Folding propeller blade for a 320 g quadcopter, for the rotors that turn anticlockwise seen from above; two to a rotor, 200,000 a year.

- It swings on a sleeve 3.7 mm across, 6.75 mm from the rotor's axis, in a gap 4.2 mm high between two hub plates. Spin alone opens it.
- A web 1.1 mm thick and 8.4 mm long crosses the hub's middle, square to the line through the two pivots, with a 4.2 mm column on the axis. The blade must fold by at least 90° either way.
- Below, the drone's arm lies 2.8 mm under the root's lower face, along the whole radius. Keep 2 mm clear.
- The nearest part of the body is 78 mm from the axis.
- Each blade lifts 0.4 N at about 8,300 rpm. Top speed is 11,500 rpm.
- It meets grass and twigs, and is replaced singly.

Thin sections at 11,500 rpm call for stiffness, and 200,000 a year for moulding: glass-filled nylon gives both.

The tip lies 58.5 mm from the pivot, 65 mm from the axis, which leaves 13 mm to the body. The chord is widest near the root, about 15.5 mm, and falls to 7.8 mm at the tip. The pitch falls from about 18° to 13°, since the tip moves faster. Thickness runs from 1.6 to 1.0 mm, with blunt 0.6 mm edges that fill in the mould.

To clear the arm, the blade rises from its trailing edge, which dips only 0.3 mm below the root. That keeps 2.5 mm.

The blade weighs about 1.4 g with its centre 27 mm out, so it pulls with roughly 55 N at top speed. Beside the 3.9 mm hole the root has about 16 mm², hence 3.4 MPa. The root is 4 mm high for free swing, and its round end lets it fold past 100° either way.

CAD program (CadQuery, mm):

```python
"""Blade CCW. The origin is on the pivot, 6.75 mm from the rotor's axis, at the root's lower face; x runs to the tip, z up."""

import cadquery as cq

GAP = 0.2  # between pieces that move
FIT = 0.1  # between pieces that don't
SLEEVE_D = 3.7
ROOT_W, ROOT_L, ROOT_H = 8, 12.5, 4
BLADE = [(2.5, 3, 2.4, -3, 1.5, 1.6), (6.5, 5, 2.9, -3.9, 1.1, 1.6), (10.5, 6.5, 3.6, -6.6, 0.2, 1.6), (14.5, 6.7, 4.4, -8.2, 0, 1.5), (18.5, 6.4, 4.8, -8.3, 0.1, 1.45),
         (54.5, 2.9, 4.6, -5.8, 2.4, 1.05), (58.5, 2.4, 4.7, -5.2, 2.9, 1)]
BLADE_STEP, BLADE_TIP_R = 4, 2.4
BLADE_EDGE, BLADE_CAMBER = 0.6, 0.045


def blade_stations():
    """The blade's rows at even steps; between two given rows it tapers straight."""
    rows = []
    for a, b in zip(BLADE, BLADE[1:]):
        steps = round((b[0] - a[0]) / BLADE_STEP)
        rows += [tuple(u + (v - u) * k / steps for u, v in zip(a, b)) for k in range(steps)]
    return [*rows, BLADE[-1]]


def camber_line(row):
    """Trailing edge, crest and leading edge of one blade station, as (y, z)."""
    _, lead_y, lead_z, trail_y, trail_z, _ = row
    trail, lead = cq.Vector(trail_y, trail_z), cq.Vector(lead_y, lead_z)
    return trail, trail + (lead - trail) * 0.55 + cq.Vector(0, BLADE_CAMBER * (lead - trail).Length), lead


def aerofoil(row):
    trail, crest, lead = camber_line(row)
    edge, belly = cq.Vector(0, BLADE_EDGE / 2), cq.Vector(0, row[5] / 2)
    start, nose = trail + edge, lead - edge
    return (
        cq.Workplane("YZ", origin=(row[0], 0, 0))
        .moveTo(start.x, start.y)
        .spline([crest + belly, lead + edge], includeCurrent=True)
        .lineTo(nose.x, nose.y)
        .spline([crest - belly, trail - edge], includeCurrent=True)
        .close()
        .val()
    )


def make_blade_ccw():
    root = [(-ROOT_W / 2, -ROOT_W / 2, ROOT_W / 2 - 0.05), (7, -ROOT_W / 2, 3), (ROOT_L, -2.4, 2.4), (ROOT_L, ROOT_W / 2, 3), (-ROOT_W / 2, ROOT_W / 2, ROOT_W / 2 - 0.05)]
    part = cq.Workplane("XY").polyline([(x, y) for x, y, _ in root]).close().extrude(ROOT_H)
    for x, y, r in root:
        part = part.edges(cq.selectors.NearestToPointSelector((x, y, ROOT_H / 2))).fillet(r)
    part = (
        part.faces("<Z").edges().chamfer(0.5)
        .faces(">Z").edges().chamfer(0.6)
        .faces(">Z").workplane(origin=(0, 0, ROOT_H)).hole(SLEEVE_D + GAP)
    )

    tip, lead_y, _, trail_y = BLADE[-1][:4]
    y0, y1 = trail_y - 0.5, lead_y + 0.5
    # the tip's corners are rounded
    rounded = (
        cq.Workplane("XY")
        .moveTo(0, y0)
        .rect(tip + FIT, y1 - y0, centered=False)
        .extrude(2 * ROOT_H)
        .edges("|Z")
        .fillet(BLADE_TIP_R)
    )
    corners = (
        cq.Workplane("XY")
        .moveTo(tip - BLADE_TIP_R, y0 - 1)
        .rect(BLADE_TIP_R + 1, y1 - y0 + 2, centered=False)
        .extrude(2 * ROOT_H)
        .cut(rounded)
    )

    wing = cq.Solid.makeLoft([aerofoil(row) for row in blade_stations()])
    return part.union(cq.Workplane(obj=wing)).cut(corners)


result = make_blade_ccw()
```
